- Job: the turning frame of a wall-climbing robot. It carries three feet and part of the load.
- Datum: hub axis, z = 0 on the back, toward the wall.
- Hub: a 29.94 mm spigot enters the back by 6 mm; eight M5 × 40 screws on a 65 mm circle pass from the front, through an 8 mm flange into a bearing.
- Feet: posts at 30, 150 and 270 degrees stand on the back. Each foot of a post is 64 mm wide and covers radius 331 to 351, with two M5 screws at radius 341, 40 mm apart. From radius 351 outward, a lift cylinder on each post passes the arm's end; the arm may reach no further.
- Steering: an M5 pivot screw at radius 105, 30 degrees, 188 N.
- Payload, in front: a 1.5 kg disc on each arm about 250 mm out and a 2.5 kg disc at the hub, held by cable ties; other sites bring other loads.
- Worst load: one foot pulls 420 N toward the wall at radius 362.
- Wet; weight counts. Two a year.

Everything meets this part on flat faces, so a plate will do. At two a year I rout it from 20 mm 6061-T6, so that the hub screws reach 12 mm into the bearing, and anodise it.

Three arms, as wide as the posts, run out from the hub. Radii of 60 mm join them where the bending is greatest.

A solid arm would see only about 30 MPa, so most of it can go. Four staggered rows of slots, 11 mm wide, run along each arm and take the cable ties of any load. Hollows 12 mm deep thin the back between the edges. What remains is mainly two edge ribs of 5.5 × 20 mm. Near the hub they see 420 × 278 / 733 = 159 MPa, against a yield of about 275.

Rebates 1 mm deep locate the posts. A 30 mm hole centres the frame on the hub, and two 6 mm holes beside it take the ties of the central disc.

The part in CadQuery (millimetres):

```python
"""Outer frame."""

import math
import cadquery as cq

CLEAR = {3: 3.4, 4: 4.5, 5: 5.5}  # clearance holes, ISO 273
SEAT_PLAY = 0.1
LEAD_IN = 0.5
FOOT_CIRCLE = 362
OUTER_ARMS = (30, 150, 270)
FRAME_T, ARM_W = 20, 64
REBATE = 1  # seats of the posts
SLOT_W, SLOT_L, SLOT_PITCH, SLOT_FIRST, SLOT_END, SLOT_LEAST = 11, 48, 52, 76, 324, 16
SLOT_ROWS = (-21, -7, 7, 21)  # every other row is shifted by half a pitch
OUTER_SLOTS = {30: (62, 118), 150: (62, 62), 270: (62, 62)}  # where the edge rows and the middle rows begin
HOLLOW_W, HOLLOW_DEEP = 50, 12  # in the arms' backs; the edge ribs keep their depth
OUTER_HOLLOWS = {30: [(48, 92), (123, 300)], 150: [(48, 300)], 270: [(48, 300)]}
CROTCH_R = 60
TIP_R = 1
WINDOW_R = 6
HUB_PILOT = 30
TIE_HOLE, TIE_HOLE_R, HUB_TIES = 6, 50, (60, 120)
LIFT_T = 22
POST_T = 20
POST_SCREWS = 40
ARM_END = FOOT_CIRCLE - LIFT_T / 2
BEARING_PCI = 65
BEARING_HOLES = 8
STEER_LEVER = 105


def polar(r, angle):
    return r * math.cos(math.radians(angle)), r * math.sin(math.radians(angle))


def ring_of(d, count, start=0):
    return [polar(d / 2, start + k * 360 / count) for k in range(count)]


def arm_plane(angle):
    return cq.Workplane("XY").transformed(rotate=(0, 0, angle))


def slot_list(angle):
    """(row, from, to) of the lightening slots along the arm at that angle."""
    starts, found = OUTER_SLOTS[angle], []
    for k, row in enumerate(SLOT_ROWS):
        for n in range(6):
            middle = SLOT_FIRST + (n + k % 2 / 2) * SLOT_PITCH
            begin, end = max(middle - SLOT_L / 2, starts[abs(row) < SLOT_W]), min(middle + SLOT_L / 2, SLOT_END)
            if end - begin >= SLOT_LEAST:
                found.append((row, begin, end))
    return found


def arm_slots(angle):
    slots = arm_plane(angle)
    for row, begin, end in slot_list(angle):
        slots = slots.moveTo((begin + end) / 2, row).slot2D(end - begin, SLOT_W)
    return slots.extrude(FRAME_T)


def arm_hollow(angle, begin, end):
    return (
        arm_plane(angle)
        .moveTo((begin + end) / 2, 0)
        .rect(end - begin, HOLLOW_W)
        .extrude(HOLLOW_DEEP)
        .edges("|Z")
        .fillet(WINDOW_R)
    )


def post_holes(angle):
    return (
        arm_plane(angle)
        .pushPoints([(ARM_END - POST_T / 2, s * POST_SCREWS / 2) for s in (-1, 1)])
        .circle(CLEAR[5] / 2)
        .extrude(FRAME_T)
    )


def post_seat(angle):
    return arm_plane(angle).moveTo(ARM_END - SEAT_PLAY, 0).rect(2 * POST_T, ARM_W + POST_T).extrude(REBATE)


def from_axis(edge):
    return math.hypot(edge.Center().x, edge.Center().y)


def outer_body():
    body = cq.Workplane("XY")
    for angle in OUTER_ARMS:
        arm = arm_plane(angle).rect(ARM_END, ARM_W, centered=(False, True)).extrude(FRAME_T)
        body = arm if angle == OUTER_ARMS[0] else body.union(arm)
    body = body.edges("|Z").filter(lambda e: from_axis(e) < ARM_W).fillet(CROTCH_R)
    return body.edges("|Z").filter(lambda e: from_axis(e) > ARM_END).fillet(TIP_R)


STEER_PIVOT = polar(STEER_LEVER, OUTER_ARMS[0])
HUB_SCREWS = ring_of(BEARING_PCI, BEARING_HOLES)
HUB_TIE_HOLES = [polar(TIE_HOLE_R, a) for a in HUB_TIES]

frame = outer_body()
for angle in OUTER_ARMS:
    frame = frame.cut(arm_slots(angle))
    for begin, end in OUTER_HOLLOWS[angle]:
        frame = frame.cut(arm_hollow(angle, begin, end))
    frame = frame.cut(post_seat(angle)).cut(post_holes(angle))

frame = (
    frame.copyWorkplane(cq.Workplane("YX"))
    .pushPoints([(0, 0)])
    .cskHole(HUB_PILOT, HUB_PILOT + 2 * LEAD_IN, 90)
    .copyWorkplane(cq.Workplane("XY", origin=(0, 0, FRAME_T)))
    .pushPoints([*HUB_SCREWS, STEER_PIVOT])
    .hole(CLEAR[5])
    .pushPoints(HUB_TIE_HOLES)
    .hole(TIE_HOLE)
)

result = frame
```
